A pair of these, one on each side, reaches from hand tongs to a hot graphite crucible and carries it while it is lifted and tilted to pour molten gold, silver or copper. The crucible's head has a groove 7 mm high and 6 mm deep, 64 mm across at its bottom; the tong lever offers a 6.1 mm socket about 14.5 mm deep, whose floor is 196 mm from the crucible's axis and whose centre line passes 15 mm to the side of that axis. Each piece carries half of 33.4 N, a hard squeeze can force it 3.6 mm sideways after it touches the groove, and 6,000 are needed a year.

A 6 mm rod fits the 7 mm groove with 1 mm to spare and lets the crucible's upper rim rest on it, so lifting needs no friction. One rod, about 233 mm long, forms both arm and hook.

- **Hook:** its inside radius is 32 mm, the same as the groove's. It runs through 105°, ending 50° past the crucible's widest line, so the crucible can't slide out forward.
- **Arm:** about 158 mm runs straight from the socket's floor. A reverse bend of 12 mm radius at the rod's centre line, twice its diameter, leads it smoothly into the hook.
- **Lifting:** at the socket's mouth, 16.7 N × 182 mm on 21.2 mm³ gives 143 MPa.
- **Squeezing:** 3.6 mm of sideways bending adds about 205 MPa (3 × 210,000 × 3.6 × 3 / 182²). The two act at right angles and make about 250 MPa.

Mild steel of 235 MPa yield would take a set. The rod is therefore 42CrMo4, bent soft, then hardened and tempered. It is silver brazed into the socket; that heat softens its end, so the finished joint is to be load tested.

CAD program (FreeCAD, mm):

```python
"""Jaw. Its ring lies about the crucible's axis."""

import FreeCAD as App
import Part
from FreeCAD import Vector
from math import asin, cos, degrees, radians, sin

GROOVE_D = 64
JAW_D = 6
JAW_OFFSET = 15
JAW_R = 12
JAW_END = 140
REACH = 220
NOSE_L = 38
SOCKET_L = 14
JAW_RING = GROOVE_D / 2 + JAW_D / 2
JAW_KNEE = degrees(asin((JAW_OFFSET + JAW_R) / (JAW_RING + JAW_R)))
JAW_LEG = REACH - NOSE_L + SOCKET_L
JAW_STRAIGHT = JAW_LEG - (JAW_RING + JAW_R) * cos(radians(JAW_KNEE))


def polar(radius, angle):
    return Vector(radius * cos(radians(angle)), radius * sin(radians(angle)), 0)


start = Vector(JAW_LEG, JAW_OFFSET, 0)
bend = Vector(JAW_LEG - JAW_STRAIGHT, JAW_OFFSET, 0)
bow_centre = bend + Vector(0, JAW_R, 0)
knee = polar(JAW_RING, JAW_KNEE)

leg = Part.LineSegment(start, bend)
bow = Part.Arc(bend, bow_centre + polar(JAW_R, 225 + JAW_KNEE / 2), knee)
ring = Part.Arc(knee, polar(JAW_RING, (JAW_KNEE + JAW_END) / 2), polar(JAW_RING, JAW_END))
path = Part.Wire([leg.toShape(), bow.toShape(), ring.toShape()])

profile = Part.Wire([Part.makeCircle(JAW_D / 2, start, Vector(1, 0, 0))])
jaw = path.makePipeShell([profile], True, False)

result = jaw
Part.show(result)
```
